The tilting part of a robot wrist: it swings ±120° between two cheeks and carries the last motor and the tool drive. 400 a year; dust and washing.

Datum: the tilt axis (left-right) crosses the tool axis (forward).

- Cheeks 98 mm either side; the housing's throat is 134 mm behind.
- Hubs seat at 92 mm left and right: 60 mm spigot, 5 mm long; six M10 on 80 mm, first 30° off forward. The right hub also has two 12 mm dowels on 80 mm, fore and aft.
- Motor plate seats 92 mm forward: 190 mm across, 150 mm spigot, 4 mm long, eight M8 on 174 mm.
- Motor: 100 mm square, from 88 mm forward to 77 mm behind. Its socket faces left on the tilt axis; the lead comes through the left hub.
- Rear lid: four M5 on 100 mm.
- A 6 mm gauge pin enters from above, 66 mm left.
- Peak tilt torque 1,430 N m.

This is a pot round a motor, with a hub seat on each side. It has to turn between cheeks 196 mm apart, so its round body is at most 190 mm across, and it narrows toward the rear to pass the throat.

The cavity is 114 mm square, about 7 mm clear of the motor's four sides. It ends 80 mm behind the axis, 3 mm past the motor's tail, and leaves a 12 mm rear wall with an 80 mm opening. The lid's four screws are M5 x 8 and hold in 5 mm of thread, enough for a cover in iron. Their holes are 9 mm deep and the drill's point adds 1.3 mm, which leaves 1.7 mm of wall. Screws 10 mm long would need holes 11 mm deep, which break into the cavity by 0.3 mm and let the washing water in.

The right hub drives the body. Its two dowels alone can take the peak: 1,430 N m / 80 mm = 17.9 kN each, or 99 MPa on 15 mm of hole. That load reverses with every hard stop, so I choose ductile iron. The side walls are 35 mm thick at the hubs, so the 21 mm screw holes stay blind. A 50 mm hole on the left lets the motor's lead in.

A sand casting with one core gives the shape; only seats, faces and holes are machined.

The part in CadQuery (millimetres):

```python
"""Tilt body."""

import math
import cadquery as cq

STOCK = 4  # at most, on cast faces that are machined; the hubs have 3
DRAFT = 1.5
LEAD_IN = 0.6  # chamfer of bores, spigots and shaft ends
THIN = 3.04
METRIC = {5: (0.8, 4.2), 8: (1.25, 6.8), 10: (1.5, 8.5)}  # pitch, core
TILT_R, TILT_REAR, TILT_FRONT, TILT_HALF = 95, -92, 92, 92


def polar(r, angle):
    return r * math.cos(math.radians(angle)), r * math.sin(math.radians(angle))


def ring(d, count, start=None):
    """Points on a bolt circle; they straddle the x axis unless a start angle is given."""
    return [polar(d / 2, (180 / count if start is None else start) + 360 * k / count) for k in range(count)]


def turned(on, at, profile):
    """Bodies of revolution about the plane's normal, from corners (r, z)."""
    body = cq.Workplane("XZ").polyline(profile).close().revolve(360, (0, 0, 0), (0, 1, 0)).val()
    return cq.Workplane(on).pushPoints(at).eachpoint(lambda loc: body.moved(loc), True)


def facing(on, d, above=STOCK + 5):
    return cq.Workplane(on).circle(d / 2).extrude(above)


def seat(on, d, depth):
    """A fitting bore; it has a lead-in where its mouth lies on the plane."""
    r = d / 2
    return turned(on, [(0, 0)], [(0, -depth), (r, -depth), (r, -LEAD_IN), (r + LEAD_IN + 0.2, 0.2), (0, 0.2)])


def drilled(on, at, d, depth):
    """Drilled holes of full diameter down to depth."""
    r = d / 2
    return turned(on, at, [(0, -depth - 0.6 * r), (r, -depth), (r, 0.2), (0, 0.2)])


def tapped(on, at, m, engaged):
    pitch, core = METRIC[m]
    thread = math.ceil(engaged + 2 * pitch)
    depth = math.ceil(thread + 2 * pitch)
    r = core / 2
    return turned(on, at, [(0, -depth - 0.6 * r), (r, -depth), (r, -thread), (m / 2, -thread), (m / 2, 0.2), (0, 0.2)])


FRONT = cq.Plane((TILT_FRONT, 0, 0), (0, 1, 0), (1, 0, 0))
REAR = cq.Plane((TILT_REAR, 0, 0), (0, -1, 0), (-1, 0, 0))
GEAR_SIDE = cq.Plane((0, -TILT_HALF, 0), (1, 0, 0), (0, -1, 0))
CABLE_SIDE = cq.Plane((0, TILT_HALF, 0), (1, 0, 0), (0, 1, 0))
HUB_SPIGOT = 60
HUB_DOWELS = ring(80, 2, 0)  # they alone hold the peak tilt torque
PLATE_6_T, PLATE_6_SPIGOT = 42, 150
FLANGE_T = 14

# skin
profile = cq.Sketch().polygon([
    (TILT_REAR - 4, 0), (TILT_REAR - 3, 62), (TILT_REAR + 22, 80), (24, 82),
    (60, TILT_R), (TILT_FRONT + 3, TILT_R), (TILT_FRONT + 5, 0), (TILT_REAR - 4, 0)])
for x, r, radius in ((TILT_REAR - 3, 62, 6), (TILT_REAR + 22, 80, 25), (24, 82, 40), (60, TILT_R, 20)):
    profile.vertices(cq.selectors.NearestToPointSelector((x, r, 0))).fillet(radius).reset()
skin = cq.Workplane("XY").placeSketch(profile).revolve(360, (0, 0, 0), (1, 0, 0))

hub = cq.Workplane("XY", origin=(0, 0, 30)).circle(116 / 2).extrude(TILT_HALF + 3 - 30, taper=DRAFT)
for angle in (-90, 90):
    skin = skin.union(hub.rotate((0, 0, 0), (1, 0, 0), angle))

# core
core = (
    cq.Workplane("XY", origin=(0, 0, -TILT_FRONT - 60))
    .placeSketch(cq.Sketch().rect(114, 114).vertices().fillet(26))
    .extrude(TILT_FRONT + 60 - TILT_REAR - 12, taper=0.3)
    .faces(">Z").edges().fillet(3)
    .rotate((0, 0, 0), (0, 1, 0), -90)
)
rear_opening = cq.Workplane("YZ").circle(80 / 2).extrude(TILT_REAR - 50)
piece = skin.cut(core).cut(rear_opening)

# front and rear
piece = (
    piece
    .cut(facing(FRONT, 2 * TILT_R + 14))
    .cut(facing(REAR, 146))
    .cut(seat(FRONT, PLATE_6_SPIGOT, 5))
    .cut(tapped(FRONT, ring(174, 8), 8, 70 - FLANGE_T - PLATE_6_T))
    .cut(tapped(REAR, ring(100, 4, 0), 5, 8 - THIN))  # the holes for longer screws would break into the cavity
)

# hubs
for side in (GEAR_SIDE, CABLE_SIDE):
    piece = (
        piece
        .cut(facing(side, 122))
        .cut(seat(side, HUB_SPIGOT, 6))
        .cut(tapped(side, ring(80, 6), 10, 35 - 20))
    )
piece = piece.cut(drilled(GEAR_SIDE, HUB_DOWELS, 12, 16))
piece = piece.cut(cq.Workplane(CABLE_SIDE).workplane(offset=-6 - 32).circle(50 / 2).extrude(32))

# Each axis has one on either side of its joint; a two-pin gauge enters both only at its zero
TILT_ZERO = cq.Plane((0, TILT_HALF - 26, 57 + 2), (1, 0, 0), (0, 0, 1))
piece = piece.cut(drilled(TILT_ZERO, [(0, 0)], 6, 10))

result = piece
```
